Under the mounting plate of a small air pump, this part closes the space into which the piston dips and leads the air to an outlet. Measure from the plate's flat underside and the piston's axis. The piston is 1 mm thick, and its end moves between 1 and 17.4 mm below the plate. It passes an O-ring in an open recess of the plate, 2.7 mm wide (3.1 at its mouth), which this part must keep in. The outlet, 0.5 mm in bore, opens in the plate 11 mm ahead. A rubber band, 1.1 mm wide and 1.5 high, surrounds both: its centreline has a radius of 3.2 round the piston and 2 round the outlet. It needs about 20% squeeze. The plate has M2.5 clearance holes 6.3 behind, 6.6 to each side, and 17 ahead, and 1.65 mm locating holes 2 behind, 5.8 to each side. An 8.2 mm post stands 10.5 behind. Two screw heads, 4.2 mm wide and 1.8 high, stand under the plate 7 ahead, 6.6 to each side. There are 22 mm of depth, and the air volume should be small. 20,000 a year.

The sealing face must stay flat in dry and damp rooms, so I mould the part in glass-filled PBT, with a polished pin for the bore.

The bore is 1.7 mm at the top, narrows with its draft and ends 18.1 mm down, 0.7 mm beyond the piston's lowest point. The piston never touches it, so its size needs no close tolerance; it holds about 34 µL. Being narrower than the O-ring's recess, its rim keeps the ring in.

A groove 1.2 mm deep squeezes the band from 1.5 mm, which is 20%. Inside the band a channel 0.6 × 0.4 mm leads to the outlet; its 0.24 mm² exceed the outlet's 0.20 mm².

The flange is 2.2 mm thick, cut back round the post and narrow enough ahead to pass between the two screw heads, with 0.14 mm to spare at each. Its front screw is 24 mm from the other two, so a rib 3 mm deep stiffens it between them against the band's push. Two 1.5 mm pegs place it before the screws are driven.

CAD program (FreeCAD, mm):

```python
"""Cylinder."""

import math
import FreeCAD as App
import Part
from FreeCAD import Vector

PLATE_Z = 33
PORT_X, CYLINDER_T, CYLINDER_Z = -11, 2.2, 13.6
SEAL_GROOVE = 1.2
CYLINDER_SCREWS = [(6.3, 6.6), (6.3, -6.6), (-17, 0)]
CYLINDER_PEGS = [(2, 5.8), (2, -5.8)]


def rod(d, start, end, draft=0.0):
    """A pin or hole between two points, which narrows by its draft."""
    start = Vector(*start)
    way = Vector(*end) - start
    less = way.Length * math.tan(math.radians(draft))
    if draft:
        return Part.makeCone(d / 2, d / 2 - less, way.Length, start, way)
    return Part.makeCylinder(d / 2, way.Length, start, way)


def both_sides(half):
    """An outline from its +y half."""
    return half + [(x, -y) for x, y in half[::-1]]


def polygon(points, z=0):
    """A closed wire through points at a height."""
    return Part.makePolygon([Vector(x, y, z) for x, y in points + points[:1]])


def teardrop(width):
    """The band round piston and air port."""
    faces = []
    for grow in (width / 2, -width / 2):
        wide, narrow = 3.2 + grow, 2 + grow
        lean = math.asin((wide - narrow) / -PORT_X)
        a, b = (Vector(x - r * math.sin(lean), r * math.cos(lean), 0) for x, r in ((0, wide), (PORT_X, narrow)))
        a_low, b_low = Vector(a.x, -a.y, 0), Vector(b.x, -b.y, 0)
        faces.append(Part.Face(Part.Wire([
            Part.Arc(a_low, Vector(wide, 0, 0), a).toShape(),
            Part.LineSegment(a, b).toShape(),
            Part.Arc(b, Vector(PORT_X - narrow, 0, 0), b_low).toShape(),
            Part.LineSegment(b_low, a_low).toShape(),
        ])))
    return faces[0].cut(faces[1])


outline = both_sides([(-20, 2.5), (-3, 4.9), (4.5, 9.3), (7.5, 9.3), (9.2, 7), (8.5, 4.5), (6, 2.5)])
cylinder = Part.Face(polygon(outline)).extrude(Vector(0, 0, -CYLINDER_T))
cylinder = cylinder.cut([rod(2.7, (x, y, -CYLINDER_T - 1), (x, y, 1)) for x, y in CYLINDER_SCREWS])
cylinder = cylinder.fuse(rod(4.2, (0, 0, -1), (0, 0, CYLINDER_Z - PLATE_Z), 0.6))

# rib against the seal's push
less = 3 * math.tan(math.radians(1))
rib = Part.makeLoft([
    polygon([(-14.4 + d, -0.8 + d), (-d, -0.8 + d), (-d, 0.8 - d), (-14.4 + d, 0.8 - d)], z)
    for d, z in ((0, -CYLINDER_T), (less, -CYLINDER_T - 3))
], True, True)
cylinder = cylinder.fuse(rib).removeSplitter()

cylinder = cylinder.cut(rod(1.7, (0, 0, 0), (0, 0, CYLINDER_Z + 1.3 - PLATE_Z), 0.5))
cylinder = cylinder.cut(teardrop(1.7).extrude(Vector(0, 0, -SEAL_GROOVE)))
cylinder = cylinder.cut(Part.makeBox(-0.4 - (PORT_X - 0.4), 0.6, 0.4, Vector(PORT_X - 0.4, -0.3, -0.4)))  # air channel
cylinder = cylinder.multiFuse([rod(1.5, (x, y, 0), (x, y, 1.3)) for x, y in CYLINDER_PEGS])

result = cylinder.removeSplitter()
Part.show(result)
```
